This is the front or rear wall of the welded column under a welding positioner. It stands between two steel side plates, each 400 mm long and 15.88 thick, whose inner faces are 438.2 mm apart, and it reaches from the foot plate up to the underside of the top plate, 641.25 mm higher. The positioner holds 500 kg at 1,150 mm from the column's middle, toward the front. Under that load the column's bending may lower the work by 0.05 mm at most. 200 are needed a year, for dry workshops.

Sag decides the thickness, because the stress is tiny. The load bends the column with 500 × 9.81 × 1.15 = 5,640 Nm. Front and rear walls lie furthest from the middle, so they count most.

With 6 mm walls the box has 3.73 × 10⁸ mm⁴, and the work sinks by 5.64 × 10⁶ × 641 × 1,150 / (210,000 × 3.73 × 10⁸) = 0.053 mm, just too much. With 15.88 mm it has 6.8 × 10⁸ mm⁴ and sinks by 0.03 mm. Something between would also pass, but this is the side plates' thickness, so all four walls come from one size of S235 plate.

The piece is a plain rectangle, 438.24 × 641.25 mm, cut from plate. Its upright edges butt against the side plates. Its upper edge carries the top plate, and its lower edge stands on the foot plate. It is painted after welding.

The model, in build123d:

```python
"""Column wall, drawn lying flat: x runs across it from its middle, y up from the foot plate, and z through its thickness."""

from math import hypot
from build123d import *

TILT_Z = 1125
TOP = Location()


def oblong(u0, u1, v0, v1, r=0):
    return [(u0, v0, r), (u1, v0, r), (u1, v1, r), (u0, v1, r)]


FOOT_PLATE = 31.75
COLUMN_WALL = 15.88
HOUSING_FLOOR = -428
COLUMN_TOP = 24
COLUMN_HALF = 235
COLUMN_HEIGHT = TILT_Z + HOUSING_FLOOR - COLUMN_TOP - FOOT_PLATE


def chamfered(points):
    """Corners (u, v, size) without repeats; a negative size becomes a chamfer, a positive one stays as a radius."""
    points = [(*p, 0)[:3] for k, p in enumerate(points) if tuple(p[:2]) != tuple(points[k - 1][:2])]
    out = []
    for before, (u, v, size), after in zip(points[-1:] + points, points, points[1:] + points[:1]):
        if size >= 0:
            out.append((u, v, size))
        else:
            out += [(u - size * (a - u) / hypot(a - u, b - v), v - size * (b - v) / hypot(a - u, b - v), 0) for a, b, _ in (before, after)]
    return out


def outline(points):
    """A sketch through corners with their radii and chamfers."""
    points = chamfered(points)
    if sum(a[0] * b[1] - a[1] * b[0] for a, b in zip(points, points[1:] + points[:1])) < 0:
        points.reverse()
    with BuildSketch() as sketch:
        Polygon(*[p[:2] for p in points], align=None)
        for u, v, r in points:
            if r:
                fillet(sketch.vertices().sort_by_distance((u, v, 0))[0], r)
    return sketch.sketch


def pad(shape, at, start, end, mode=Mode.ADD):
    """Extrudes a sketch, or a list of corners, along the normal of "at"."""
    sketch = outline(shape) if isinstance(shape, list) else shape
    extrude(at * Pos(0, 0, start) * sketch, end - start, dir=Plane(at).z_dir, mode=mode)


points = oblong(COLUMN_WALL - COLUMN_HALF, COLUMN_HALF - COLUMN_WALL, 0, COLUMN_HEIGHT)
thickness = COLUMN_WALL

with BuildPart() as piece:
    pad(points, TOP, 0, thickness)

result = piece.part
```
